At a robot's elbow this shaft joins a fork ear, the near bearing of the upper arm and a levelling link outside the fork. Measured outward from the elbow's middle, it carries a bearing of 60 mm bore from 62 to 86 mm, a lip seal on 80 mm at 87 to 97, an ear bored 80 mm from 101 to 156, an M75 × 2 nut against that ear, a 60 mm seal at 178 to 186, and two bearings of 50 mm bore between 190 and 298 mm. It must pass through the upper arm's hub and be bolted to an opposite journal, bored 40 mm, whose end stands 60 mm beyond the middle with a 1 mm shim before it; loads are about 15 kN at the elbow bearing and 7 kN midway between the link's bearings, and 600 are made a year.

One shaft does three jobs here, so the order of diameters matters most. The 80 mm seat in the ear is the largest, and everything steps down from it both ways: 60, 56 and 40 mm inward, 75, 60 and 50 outward. The shaft therefore enters from outside, and the nut and the link's seal and bearings follow over its free end.

The link's 7 kN acts 54 mm beyond the step from 60 to 50 mm. That is 380 N m, or 31 MPa, which heat-treated 42CrMo4 carries easily. It is turned from bar, and the seats are ground.

A 40 mm spigot, 19 mm long, centres in the opposite journal. The 56 mm shoulder beside it meets the shim, so the shim's thickness sets the elbow bearings, and the bolt's pull goes through the shoulders, not the rollers. An M20 thread takes that bolt; an M12 thread in the outer end holds the link's bearings.

The model, in CadQuery:

```python
"""Link journal."""

import cadquery as cq

LEAD_IN = 1
PRESS, SLIP = 0.04, 0.03  # on the shaft's diameter
RING_FIT = 0.02  # mean interference of a bearing's ring, as m6 and N7 give it
PITCH = {3: 0.5, 4: 0.7, 5: 0.8, 6: 1, 8: 1.25, 10: 1.5, 12: 1.75, 16: 2, 20: 2.5}
NUT_SEAT = 156
ELBOW_SEAT = 62
LINK_BEARINGS = (190, 298)


def spun(*corners):
    """A section of corners (r, height) revolved about Z."""
    return cq.Workplane("XZ").polyline(corners).close().revolve(360, (0, 0), (0, 1))


def drilled_depth(d, depth):
    """How deep the drill's full diameter goes: under a thread, three pitches further."""
    return depth + 3 * PITCH[d]


def tapped(d, depth):
    """The metal that a tapped hole takes away, down from the origin."""
    r = d / 2
    core, deep = r - PITCH[d] / 2, drilled_depth(d, depth)
    return spun((0, 2), (r, 2), (r, -depth), (core, -depth), (core, -deep), (0, -deep - 0.36 * core))


def steps(z, *runs, edge=LEAD_IN):
    """A shaft's outline from z through runs (diameter, end), with its outer corners chamfered."""
    points = []
    for k, (d, end) in enumerate(runs):
        first, last = (max(min(edge, (d - runs[j][0]) / 2), 0) if 0 <= j < len(runs) else edge for j in (k - 1, k + 1))
        points += [(d / 2 - first, z), (d / 2, z + first), (d / 2, end - last), (d / 2 - last, end)]
        z = end
    return list(dict.fromkeys((round(r, 3), round(h, 3)) for r, h in points))


JOURNAL_END, JOURNAL_SPIGOT = ELBOW_SEAT - 2, 78
JOURNAL = ((60 + RING_FIT, ELBOW_SEAT + 23.75), (80 + PRESS, NUT_SEAT - 4), (75, 173))

outside = steps(
    -JOURNAL_SPIGOT,
    (40 - 2 * SLIP, 1 - JOURNAL_END),
    (56, JOURNAL_END),
    *JOURNAL,
    (60, LINK_BEARINGS[0]),
    (50 + RING_FIT, LINK_BEARINGS[1] - 1),
)
blank = spun((0, -JOURNAL_SPIGOT), *outside, (0, LINK_BEARINGS[1] - 1))

tie_bolt = tapped(20, 36).rotate((0, 0, 0), (1, 0, 0), 180).translate((0, 0, -JOURNAL_SPIGOT))
end_screw = tapped(12, 26).translate((0, 0, LINK_BEARINGS[1] - 1))

result = blank.cut(tie_bolt).cut(end_screw)
```
